Each of a robot vacuum's two mop discs hangs on a spindle that turns it and slides 12 mm up and down. Heights are from the spindle's lower end, which rests on the disc. The disc has a hexagon stub, 8.1 mm across flats at its foot, 7.9 mm at its top and 10.1 mm tall, and is held by a magnet of 6 × 3 mm against its own. A 12 mm shaft seal wipes the spindle between 3.6 and 15.6 mm. A 2.5 mm cross pin at 35.4 mm brings in up to 0.6 N m, and also fixes a 6 mm steel pin, 18 mm long, whose top is at 48.3 mm. The gear round the spindle has a bore of at least 12.2 mm, and a clutch begins at 39.3 mm. The lower end is wet. Annual need is 120,000.

The seal decides how this part is made. Its track must be a true cylinder, 12 mm across, so the spindle lies sideways in the mould's parting and needs no draft there. The parting line must be flush where the seal runs, or it leaks. Two slides core the ends. The material is PA12, which is tough enough to hold a pressed pin and swells little in water.

From below, a hexagon socket, 8.3 mm across flats at its mouth and tapered like the stub, takes the stub with 0.2 mm of play and has a chamfered mouth, so that the disc finds its way in. The magnet sits in a 6.1 mm bore right above it. From above, a 6.04 mm bore, 8.2 mm deep, locates the steel pin. A narrower bore joins the two, which avoids a thick core that would sink.

The cross hole is 2.42 mm, a press fit. At 0.6 N m the pin pushes with about 67 N on each wall, 3 mm thick: 67 / (3 × 2.42) = 9 MPa. The spindle ends at 38.5 mm, 0.8 mm under the clutch. PA6 would hold the pin too, but it swells when wet, by about 2.5% once soaked through: 0.025 × 12 = 0.3 mm. That is 0.1 mm more than the spindle's 0.2 mm of play in the gear, so it would jam there when its wet end is lifted. PA12 swells by only about 0.5%, or 0.06 mm, which leaves 0.14 mm of play. The play still needs a soak test.

The model, in OpenSCAD:

```openscad
// Mop spindle, upright; its lower end lies at z = 18.5. Moulded in PA12, since soaked PA6 would jam in the gear.

$fn = 96;
eps = 0.01;

DRAFT = 0.6;
PAD_Z = [9, 16];
MOP_SPARE = 2;
RAMP_FOOT = 40;
CROSS_PIN = 2.5;
SPINDLE_D = 12;
SPINDLE_Z = [18.5, 57];
SOCKET = 8;
LIFT_PIN = [6, 18];
SPRING_SEAT = 68;

MOP_RAISED = PAD_Z[0];
CROSS_PIN_Z = RAMP_FOOT + 2.92 + MOP_SPARE + MOP_RAISED;
MAGNET_Z = 28.6;
LIFT_PIN_TOP = SPRING_SEAT - 1.2;

low = SPINDLE_Z[0];
high = SPINDLE_Z[1];

// A cutter from z0 to z1, d across its flats at z0; with draft it narrows toward z1.
// It starts eps before z0, to open the face there.
module pocket(d, z0, z1, draft = DRAFT) {
    h = abs(z1 - z0);
    corner = 1 / cos(180 / $fn);
    translate([0, 0, z0])
        mirror([0, 0, z1 > z0 ? 0 : 1])
            translate([0, 0, -eps])
                cylinder(
                    h = h + eps,
                    r1 = (d / 2 + eps * tan(draft)) * corner,
                    r2 = (d / 2 - h * tan(draft)) * corner
                );
}

module pierce(d, z0, z1) {
    pocket(d, z0, z1, 0);
}

module body(chamfer = 0.4) {
    r = SPINDLE_D / 2;
    rotate_extrude()
        polygon([
            [0, low],
            [r - chamfer, low],
            [r, low + chamfer],
            [r, high],
            [0, high]
        ]);
}

difference() {
    body();
    pocket(SOCKET + 0.3, low, MAGNET_Z, $fn = 6);
    pocket(SOCKET + 1.1, low, low + 0.5, 45, $fn = 6);
    pierce(6.1, MAGNET_Z, MAGNET_Z + 3);
    pierce(LIFT_PIN[0] + 0.04, high, LIFT_PIN_TOP - LIFT_PIN[1]);
    pocket(5.2, LIFT_PIN_TOP - LIFT_PIN[1], MAGNET_Z + 3 - eps);
    translate([0, 0, CROSS_PIN_Z])
        rotate([90, 0, 0])
            pierce(CROSS_PIN - 0.08, -SPINDLE_D, SPINDLE_D);
}
```
